A robot vacuum's left wheel hangs on a sprung gear arm. This cover closes its bay from above. Coordinates in mm: x left of the middle, y rearward, z from the floor.

- Bay: x 102 to 147.6, y −50.4 to 57, rim at z 32.5. Posts for 2.9 screws: (119, 61.5), (110, −54.9), (130, −54.9).
- Arm pivot at y −32.2, z 32.5: journals 27.4 at x 103 and 10 at x 146.6; the chassis holds the lower halves.
- Wheel 65, x 106 to 124, axle at y 20, z 32.5. The arm, R15 there, stops at this height under 14 N and may fall 30°.
- The arm's horn, 8 × 3 at x 139.5, rises to a spring at z 66. This pulls 8.6 N toward a hook at y 49.3.
- Switch at (134, −7.6), seat z 50.5, two 2.1 holes 6.5 apart along x; its case spans x 127.6 to 140.4, y −12.6 to −6.1.
- Wire channel to cover: x 98.5 to 102, y −17 to 24.5.
- Ceiling z 72, but 69.9 inboard of x 103. 100,000 a year.

Splitting the bearings at the pivot's height lets the arm drop in from above, and the cover then supplies the upper halves. Their bores are 0.3 larger than the journals.

Only the wheel needs height. A rounded hood over it rises to z 69, which leaves 2 mm above the tyre inside a 2 mm wall. The rest of the roof stays at 50.5, where the switch sits on two moulded pins. The 1 mm radius at the hood's foot would still stand 0.4 mm high at x 127.6, where the switch's case begins, and tilt it. From y −14 to −5 a groove 0.3 mm deep therefore takes the radius's place and leaves 1.7 mm of roof. The groove's own radius, 0.2 mm, lies below the seat, so the switch lies flat.

A cross rib at z 47.5 meets the arm directly above the axle and takes the wheel's load. The horn passes a slot in the roof, whose rear end stops it at 30°.

The spring pulls on a post 15.5 mm above the roof, a moment of 8.6 × 15.5 = 133 N mm. A gusset ahead of the post and a brace to the hood carry this. A nose keeps the hook from slipping off, and a window beneath lets the mould's core form it without a slide.

It is injection-moulded in ABS; a side flange covers the wires.

The model, in build123d:

```python
"""Left wheel housing."""

import functools
import math
from build123d import *

WALL = 2
DRAFT = 0.7
SHUT_OFF = 4
CORNER, THIN_CORNER = 1, 0.7  # radii of inside corners, half the wall
SIDES = (1, -1)
CLEAR = 3.2
BIN_W = 191
BIN_REAR = 32.5
NOOK_Y = -17
WHEEL_D = 65
STAGES = [(0.5, 12, 34), (0.5, 12, 34), (0.6, 12, 32), (0.8, 11, 29)]
STATIONS = [sum(module * (pinion + wheel) / 2 for module, pinion, wheel in STAGES[:k]) for k in range(len(STAGES) + 1)]
ARM_L, AXLE_Y, AXLE_Z = STATIONS[-1], 20, WHEEL_D / 2
PIVOT_Y = AXLE_Y - ARM_L  # the arms trail, so that driving presses the wheels down
ARM_X, ARM_R, ARM_DEPTH, ARM_DROP = 125, 15, 16, 30
SLEEVE_D, TRUNNION_D = 27.4, 10
HORN_R, HORN_W, HORN_T, LOBE_AT, LOBE_D = 33.5, 8, 3, (4, 26.4), 5
HORN_X, HOOK_POST_Y = ARM_X + ARM_DEPTH - HORN_T / 2, AXLE_Y + 24
BAY_X, BAY_Y = (102, 147.6), (PIVOT_Y - 18.2, AXLE_Y + 37)
LOW_HOOD_Z, HOOD_Z = 50.5, 69
HOUSING_SCREWS = [(119, BAY_Y[1] + 4.5), (110, BAY_Y[0] - 4.5), (130, BAY_Y[0] - 4.5)]
SWITCH_HOLES = 6.5
SWITCH_PRESSED = 5.4
DROP_SWITCH_X = 134


def polar(radius, angle, about=(0, 0)):
    return about[0] + radius * math.cos(math.radians(angle)), about[1] + radius * math.sin(math.radians(angle))


def hanging(along, up):
    """The y and z of a point of a gear arm, with the wheel hanging."""
    return polar(up, 90 - ARM_DROP, polar(along, -ARM_DROP, (PIVOT_Y, AXLE_Z)))


HORN_STOP_Y = PIVOT_Y + HORN_W / 2 / math.cos(math.radians(ARM_DROP)) + (LOW_HOOD_Z - AXLE_Z) * math.tan(math.radians(ARM_DROP))
DROP_SWITCH_Y = hanging(*LOBE_AT)[0] + LOBE_D / 2 + SWITCH_PRESSED
SLOPE = math.tan(math.radians(DRAFT))


def disc(at, d):
    return lambda inset: Wire.make_circle(d / 2 - inset, Plane((*at, 0)))


def poly(points, radii=0):
    """A polygon, anticlockwise, with a corner radius for all corners or for each."""
    corners = [Vector(*p) for p in points]
    radii = radii if isinstance(radii, (list, tuple)) else [radii] * len(corners)

    def outline(inset):
        turns = []
        for before, at, after, radius in zip(corners[-1:] + corners, corners, corners[1:] + corners, radii):
            a, b = (at - before).normalized(), (after - at).normalized()
            na, nb, hand = Vector(-a.Y, a.X), Vector(-b.Y, b.X), math.copysign(1, a.cross(b).Z)
            mitre = (na + nb) / (1 + na.dot(nb))
            r = hand * max(radius - hand * inset, 0.3) if radius else 0
            centre = at + mitre * (inset + r)
            turns.append((centre - na * r, centre - mitre.normalized() * r, centre - nb * r, radius))
        edges = []
        for (start, middle, end, radius), following in zip(turns, turns[1:] + turns):
            edges += [Edge.make_three_point_arc(start, middle, end)] if radius else []
            edges.append(Edge.make_line(end, following[0]))
        return Wire(edges)
    return outline


def rect(x0, x1, y0, y1, radii=0):
    (x0, x1), (y0, y1) = sorted((x0, x1)), sorted((y0, y1))
    return poly([(x0, y0), (x1, y0), (x1, y1), (x0, y1)], radii)


def slot(a, b, d):
    way = math.degrees(math.atan2(b[1] - a[1], b[0] - a[0]))

    def outline(inset):
        near, far = ([polar(d / 2 - inset, way + turn + k, end) for k in (-90, 0, 90)] for end, turn in ((a, 180), (b, 0)))
        return Wire([Edge.make_three_point_arc(*near), Edge.make_line(near[2], far[0]), Edge.make_three_point_arc(*far), Edge.make_line(far[2], near[0])])
    return outline


def lofted(plan, levels, on=Plane.XY):
    """A solid through a plan at (height, inset) levels."""
    return Solid.make_loft([plan(inset).moved(on.location * Pos(Z=z)) for z, inset in sorted(levels)], ruled=True)


def drafted(plan, start, end, inset=0, draft=DRAFT, on=Plane.XY):
    """A plan drawn from one height to another; it narrows on the way, or widens if the draft is negative."""
    return lofted(plan, [(start, inset), (end, inset + abs(end - start) * math.tan(math.radians(draft)))], on)


def prism(plan, start, end, inset=0, on=Plane.XY):
    return drafted(plan, start, end, inset, 0, on)


def pad(plans, start, end, inset=0, draft=DRAFT, on=Plane.XY, within=None, mode=Mode.ADD):
    solids = [drafted(plan, start, end, inset, draft, on) for plan in (plans if isinstance(plans, list) else [plans])]
    add([solid & within for solid in solids] if within else solids, mode=mode)


pocket = functools.partial(pad, mode=Mode.SUBTRACT)


def holes(points, d, mouth, end, lead=0.3, on=Plane.XY, draft=0):
    """Plain holes with a lead-in chamfer, or a countersink, at the mouth; deep ones taper."""
    bottom = (end, abs(end - mouth) * math.tan(math.radians(draft)))
    levels = [(mouth, -lead), (mouth + math.copysign(lead, end - mouth), 0), bottom] if lead else [(mouth, 0), bottom]
    add([lofted(disc(at, d), levels, on) for at in points], mode=Mode.SUBTRACT)


def corners(solid, inside, where):
    """The inside or the outside corners of a solid, at which its faces turn by more than 50 degrees; where chooses them by their middles."""
    sides = {}
    for face in solid.faces():
        for edge in face.edges().filter_by(lambda edge: edge.length > 0.01 and where(edge @ 0.5)):
            sides.setdefault(edge, []).append((face.normal_at(edge @ 0.5), edge % 0.5))
    turns = {edge: near[0][0].cross(near[1][0]).dot(near[0][1]) for edge, near in sides.items() if len(near) == 2 and near[0][0].get_angle(near[1][0]) > 50}
    return [edge for edge, turn in turns.items() if (turn < 0) == inside]


def rounded(solid, radius, where=lambda at: True, inside=False):
    return solid.fillet(radius, corners(solid, inside, where))


def blend(piece, radius, where=lambda at: True):
    """Rounds inside corners of the piece that is being built."""
    fillet(corners(piece.part, True, where), radius)


def level(*heights):
    return lambda at: any(abs(at.Z - z) < 0.01 for z in heights)


def flared(plan, top, floor, inset, radius):
    """A drafted solid that runs out into its floor with a radius."""
    sole = prism(plan, floor, floor + math.copysign(0.4, floor - top), inset - abs(top - floor) * SLOPE - radius - 0.2)
    return rounded(drafted(plan, top, floor, inset, -DRAFT) + sole, radius, level(floor), True)


def footed(plans, top, floor, inset=0, radius=CORNER, within=None):
    solids = [flared(plan, top, floor, inset, radius) for plan in (plans if isinstance(plans, list) else [plans])]
    add([solid & within for solid in solids] if within else solids)


def switch_pins(points, seat):
    add([lofted(disc(at, 1.95), [(seat - 1, 0), (seat + 4.7, 0.05), (seat + 5, 0.3)]) for at in points])


def wheel_bay(side):
    return rect(side * BAY_X[0], side * BAY_X[1], *BAY_Y, [4, 4, 6, 6])


def saddles(side):
    """Bores for the gear arm's sleeve and trunnion; chassis and wheel housing each have half."""
    for x, d in ((BAY_X[0] + 1, SLEEVE_D), (BAY_X[1] - 1, TRUNNION_D)):
        pocket(disc((PIVOT_Y, AXLE_Z), d + 0.3), side * x - 2, side * x + 2, draft=0, on=Plane.YZ)


def nose_window(side):
    """The room under the nose of the spring's post; it widens downward on three sides."""
    behind = drafted(rect(-200, 200, HOOK_POST_Y + 4.8, 200), SPRING_Z + 1, LOW_HOOD_Z - WALL, 0, -DRAFT)
    return drafted(rect(side * (HORN_X - 1.7), side * (HORN_X + 1.7), HOOK_POST_Y + 4, HOOK_POST_Y + 7.1), SPRING_Z + 1, LOW_HOOD_Z - WALL, 0, -SHUT_OFF) & behind


SPRING_Z = AXLE_Z + HORN_R
side = 1

hood = rect(BAY_X[0], ARM_X + 2.6, 2 * AXLE_Y - BAY_Y[1], BAY_Y[1], 6)
arch = rect(2 * AXLE_Y - BAY_Y[1] - 1, BAY_Y[1] + 1, 0, HOOD_Z, [0, 0, 20, 20])
with BuildPart() as housing:
    pad(wheel_bay(1), AXLE_Z, LOW_HOOD_Z)
    pad(hood, AXLE_Z, HOOD_Z + 1, within=prism(arch, 90, 160, on=Plane.YZ))
    blend(housing, CORNER, level(LOW_HOOD_Z))
    pad([slot((x, y), (x, y - math.copysign(3, y)), 8) for x, y in HOUSING_SCREWS], AXLE_Z, AXLE_Z + WALL, draft=0)
    pad(rect(BIN_W / 2 + 3.4, BAY_X[0] + 1, NOOK_Y, BIN_REAR - 8), AXLE_Z, AXLE_Z + WALL, draft=0)  # lid of the wire channel
    for room in (drafted(wheel_bay(1), AXLE_Z, LOW_HOOD_Z - WALL, WALL), drafted(hood, AXLE_Z, HOOD_Z, WALL) & prism(arch, 90, 160, WALL, Plane.YZ)):
        add(rounded(room, CORNER, lambda at: at.Z > AXLE_Z + 1), mode=Mode.SUBTRACT)
    saddles(1)
    holes(HOUSING_SCREWS, CLEAR, AXLE_Z + WALL, AXLE_Z, 0)
    # the arm rests on this rib under load, and its horn meets the slot's end when the wheel hangs
    pad(rect(ARM_X + 2, BAY_X[1] - 1.6, AXLE_Y - 1.2, AXLE_Y + 1.2), AXLE_Z + ARM_R, LOW_HOOD_Z - 1, draft=0)
    pocket(rect(HORN_X - 2.2, HORN_X + 2.2, PIVOT_Y - HORN_W / 2 - 0.6, HORN_STOP_Y), LOW_HOOD_Z - WALL, LOW_HOOD_Z, draft=0)
    # the spring's hook lies under the nose of this post
    pad(rect(HORN_X - 1.6, HORN_X + 1.6, HOOK_POST_Y + 0.1, HOOK_POST_Y + 5), SPRING_Z + 3, LOW_HOOD_Z - 1, draft=-DRAFT)
    pad(rect(HORN_X - 1.6, HORN_X + 1.6, HOOK_POST_Y + 4, HOOK_POST_Y + 7), SPRING_Z + 1, SPRING_Z + 3, draft=0)
    pad(rect(HORN_X - 1.7, HORN_X + 1.7, HOOK_POST_Y + 4, HOOK_POST_Y + 5), SPRING_Z + 1, LOW_HOOD_Z - 1, draft=-SHUT_OFF)
    add(nose_window(1), mode=Mode.SUBTRACT)
    pad(poly([(AXLE_Y - 2, LOW_HOOD_Z - 1), (HOOK_POST_Y + 1, LOW_HOOD_Z - 1), (HOOK_POST_Y + 1, SPRING_Z - 4.5), (HOOK_POST_Y - 4, SPRING_Z - 5)]),
        HORN_X - 2, HORN_X + 2, draft=0, on=Plane.YZ, within=drafted(rect(HORN_X - 1, HORN_X + 1, AXLE_Y - 3, HOOK_POST_Y + 2), LOW_HOOD_Z - 1, SPRING_Z))  # gusset
    brace = slot((HORN_X, HOOK_POST_Y + 2.5), (ARM_X + 1.6, HOOK_POST_Y - 14), 1.5)  # to the hood
    footed(brace, SPRING_Z - 5, LOW_HOOD_Z, 0, THIN_CORNER, prism(rect(ARM_X + 1, BAY_X[1], *BAY_Y), AXLE_Z, HOOD_Z))
    blend(housing, CORNER, lambda at: level(AXLE_Z + WALL)(at) and at.X < BAY_X[0] + 1)
    # under the end of the switch's case, a groove with a small radius below the seat replaces the radius at the hood's foot
    groove = rect(ARM_X + 2.4, ARM_X + 3.6, DROP_SWITCH_Y - 6.4, DROP_SWITCH_Y + 2.6)
    add(rounded(drafted(groove, LOW_HOOD_Z + 1.5, LOW_HOOD_Z - 0.3), 0.2, level(LOW_HOOD_Z - 0.3)), mode=Mode.SUBTRACT)
    switch_pins([(DROP_SWITCH_X + s * SWITCH_HOLES / 2, DROP_SWITCH_Y) for s in SIDES], LOW_HOOD_Z)
    if side < 0:
        mirror(about=Plane.YZ, mode=Mode.REPLACE)

result = housing.part
```
